- Carries a 3D printer's head along a beam. Datum: nozzle tip; x right, y rear, z up.
- Rods: 8 mm, along x at y = 27, z = 32 and 77, with three ball bushes 15 × 24. Beam ends stand 307 apart; the nozzle needs 220 of travel.
- Belt: GT2, 6 wide, centred on y = 27. Its two cut ends are held at z = 58.1; the return run passes within z = 42.8 to 48.2.
- Head: flat back at y = 16; M3 screws at (x, z) = (±11, 52.5) from the front, (0, 97) from behind.
- Cable arm: on y = 31, M3 at (2, 52).
- Leads of the feed motor, blower and probe: from front to rear through the top edge, at x = 12.5, z = 94 to 102.
- Home switch: plunger on the left at y = 29.5, z = 17.8.
- Heater block, up to 300 °C: x ±8, y -8 to 15, z up to 17. Keep 4 away.
- Loads: 0.6 kg head, centred 38 before the rods; belt 78 N.
- Frame at y = 41.
- 30,000 yearly.

Two bushes end to end on the upper rod set the width: 48 plus thin end walls makes 52, which leaves 255 of travel. The third bush is centred on the lower rod. Across the 45 between rods, the head's overhang costs only 6 × 38 / 45 = 5 N.

The body is an 11 mm ABS plate that ends at the rods' axes, so each bush lies in an open half-round cradle under cable ties. The ties sink into grooves in the front face, where the head must sit flat. The pockets are 0.4 longer than the bushes, to allow for print scatter.

Both belt ends push into one slot from behind, with ribs between the belt's teeth. Each end has about 26 mm, or 13 teeth, so 78 N is 6 N a tooth.

A tab at the lower left meets the switch. The underside is hollowed over the heater block. It prints on its front face, cradles upward.

The part in CadQuery (millimetres):

```python
"""X carriage."""

import math
import cadquery as cq

M3_CLEAR = 3.4
M3_SINK = 6
TRAP_AF = 5.7
LAYER = 0.2
ROD_D = 8
BUSH_D = 15
BUSH_L = 24
TIE_W = 2.5
BELT_PITCH, BELT_W, BELT_BACK, BELT_LAND, BELT_TOOTH = 2, 6, 0.38, 0.26, 0.7  # GT2
PULLEY_TEETH = 16
PULLEY_R = PULLEY_TEETH * BELT_PITCH / (2 * math.pi)
Z_ROD_Y = -29
X_ROD_BACK = 15
X_ROD_LOW = 7
X_ROD_GAP = 45
X_MOTOR_UP = 28
NOZZLE_Y, NOZZLE_DROP = -41, 25
HEAD_ROD_Y = Z_ROD_Y + X_ROD_BACK - NOZZLE_Y
HEAD_ROD_Z = (NOZZLE_DROP + X_ROD_LOW, NOZZLE_DROP + X_ROD_LOW + X_ROD_GAP)
HEAD_BELT_Z = NOZZLE_DROP + X_MOTOR_UP + PULLEY_R
CARRIAGE_X, CARRIAGE_FACE, CARRIAGE_BACK = (-24, 28), 16, 31
CARRIAGE_MID = sum(CARRIAGE_X) / 2
POCKET_PLAY = 0.4  # end room of the bearings in the carriage's printed pockets
HEAD_BUSHES = [(CARRIAGE_MID - BUSH_L / 2, HEAD_ROD_Z[1]), (CARRIAGE_MID + BUSH_L / 2, HEAD_ROD_Z[1]), (CARRIAGE_MID, HEAD_ROD_Z[0])]
BODY_LOW = 19
COVER_SCREWS = [(-11, 52.5), (11, 52.5)]
TRAP_Y = 19.6
TOP_SCREW_Z = 97
TOP_SEAT = 24
FLANGE_Z = 52
HEAT_GAP, HEAT_SLOPE = 4, 0.8  # air between the heater block and any printed piece, and the rise of the relief's flanks
BLOCK_W = 16
BLOCK_Y = (-8, 15)


def front(y):
    """A workplane with x to the right and z up, which extrudes toward the front."""
    return cq.Workplane("XZ", origin=(0, y, 0))


def block(xs, ys, zs):
    size = [abs(b - a) for a, b in (xs, ys, zs)]
    return cq.Workplane("XY").box(*size, centered=False).translate((min(xs), min(ys), min(zs)))


def bore(x, y, z, d, depth):
    """A round tool along x, from its mouth."""
    return cq.Workplane("YZ", origin=(x, y, z)).circle(d / 2).extrude(depth)


def nut_trap(y, points, depth):
    """Hexagon pockets for M3 nuts, their corners along x."""
    return front(y).pushPoints(points).polygon(6, TRAP_AF / math.cos(math.pi / 6)).extrude(depth)


def bridge_steps(x, y, z):
    """Lets the roof of a pocket that opens toward the print bed close round an M3 hole: a slot for one layer, then a square."""
    slot = front(y).center(x, z).rect(M3_CLEAR, M3_SINK).extrude(-LAYER)
    square = front(y).center(x, z).rect(M3_CLEAR, M3_CLEAR).extrude(-2 * LAYER)
    return slot.union(square)


def belt_grip(y, ends, z, depth):
    """A slot for a belt whose pitch line lies at z. Its floor has ribs between the belt's teeth (GT2), so each end is locked by its shape."""
    floor = z - BELT_LAND - BELT_TOOTH - 0.02
    top = z + BELT_BACK + 0.02
    outline = [(ends[0], floor)]
    for at in range(ends[0] + 1, ends[1], BELT_PITCH):
        outline += [(at - 0.6, floor), (at - 0.35, floor + 0.6), (at + 0.35, floor + 0.6), (at + 0.6, floor)]
    outline += [(ends[1], floor), (ends[1], top), (ends[0], top)]
    return front(y).polyline(outline).close().extrude(depth)


def heat_relief(high):
    """Keeps a printed piece's underside away from the heater block."""
    half = BLOCK_W / 2 + HEAT_GAP
    return (
        front(CARRIAGE_BACK)
        .polyline([(-half, BODY_LOW), (half, BODY_LOW), (half - high / HEAT_SLOPE, BODY_LOW + high), (high / HEAT_SLOPE - half, BODY_LOW + high)])
        .close()
        .extrude(CARRIAGE_BACK - BLOCK_Y[0] + HEAT_GAP)
    )


left, right = CARRIAGE_X
face, rod_y, (low, high), r = CARRIAGE_FACE, HEAD_ROD_Y, HEAD_ROD_Z, BUSH_D / 2

# the lower tab works the home switch; the notch on top takes the leads of motor, blower and probe
carriage = (
    front(rod_y)
    .polyline([(left, 15), (left + 8, 15), (left + 12, BODY_LOW), (right, BODY_LOW), (right, 108), (right - 3, 111), (right - 7, 111), (17, 104), (17, 92), (7, 92),
               (7, 104), (-19, 104), (-19, 93), (left, 88)])
    .close()
    .extrude(rod_y - face)
)
for x, z in ((7, 104), (-19, 104), (right, BODY_LOW)):
    carriage = carriage.edges(cq.selectors.NearestToPointSelector((x, (face + rod_y) / 2, z))).fillet(4)

carriage = carriage.union(block(CARRIAGE_X, (rod_y, CARRIAGE_BACK), (low + 11, high - 11)))  # belt anchor
carriage = carriage.union(block((left, left + 8), (rod_y, CARRIAGE_BACK), (15, 21)))
belt_y = (rod_y - BELT_W / 2 - 0.3, CARRIAGE_BACK)
carriage = carriage.cut(belt_grip(CARRIAGE_BACK, (left - 1, right + 1), HEAD_BELT_Z, belt_y[1] - belt_y[0]))
carriage = carriage.cut(heat_relief(3))
carriage = carriage.cut(block(CARRIAGE_X, belt_y, (low + 10, HEAD_BELT_Z - 9.5)))  # the return run passes freely

for z, count in ((low, 1), (high, 2)):
    pocket = count * BUSH_L + POCKET_PLAY
    carriage = carriage.cut(bore(left, rod_y, z, ROD_D + 2, right - left))
    carriage = carriage.cut(bore(CARRIAGE_MID - pocket / 2, rod_y, z, BUSH_D + 0.04, pocket))

for x, z in HEAD_BUSHES:  # each tie passes through the plate and lies in a groove of its face
    xs = (x - TIE_W / 2 - 0.4, x + TIE_W / 2 + 0.4)
    carriage = carriage.cut(block(xs, (face, face + 1.4), (z - r, z + r)))
    carriage = carriage.cut(block(xs, (rod_y - 4, rod_y), (z - r, z + r)))
    for k in (-1, 1):
        carriage = carriage.cut(block(xs, (face, rod_y), (z + k * r, z + k * (r + 1.4))))

carriage = carriage.cut(front(face).pushPoints(COVER_SCREWS).circle(M3_CLEAR / 2).extrude(-5))
carriage = carriage.cut(nut_trap(CARRIAGE_BACK, COVER_SCREWS, CARRIAGE_BACK - TRAP_Y))

top_screw = front(rod_y).center(0, TOP_SCREW_Z)
carriage = carriage.cut(top_screw.circle(M3_CLEAR / 2).extrude(rod_y - face))
carriage = carriage.cut(front(rod_y).center(0, TOP_SCREW_Z).circle(M3_SINK / 2).extrude(rod_y - TOP_SEAT))

carriage = carriage.cut(front(face).center(CARRIAGE_MID, FLANGE_Z).circle(M3_CLEAR / 2).extrude(face - CARRIAGE_BACK))
carriage = carriage.cut(nut_trap(face, [(CARRIAGE_MID, FLANGE_Z)], -3))
carriage = carriage.cut(bridge_steps(CARRIAGE_MID, face + 3, FLANGE_Z))

result = carriage
```
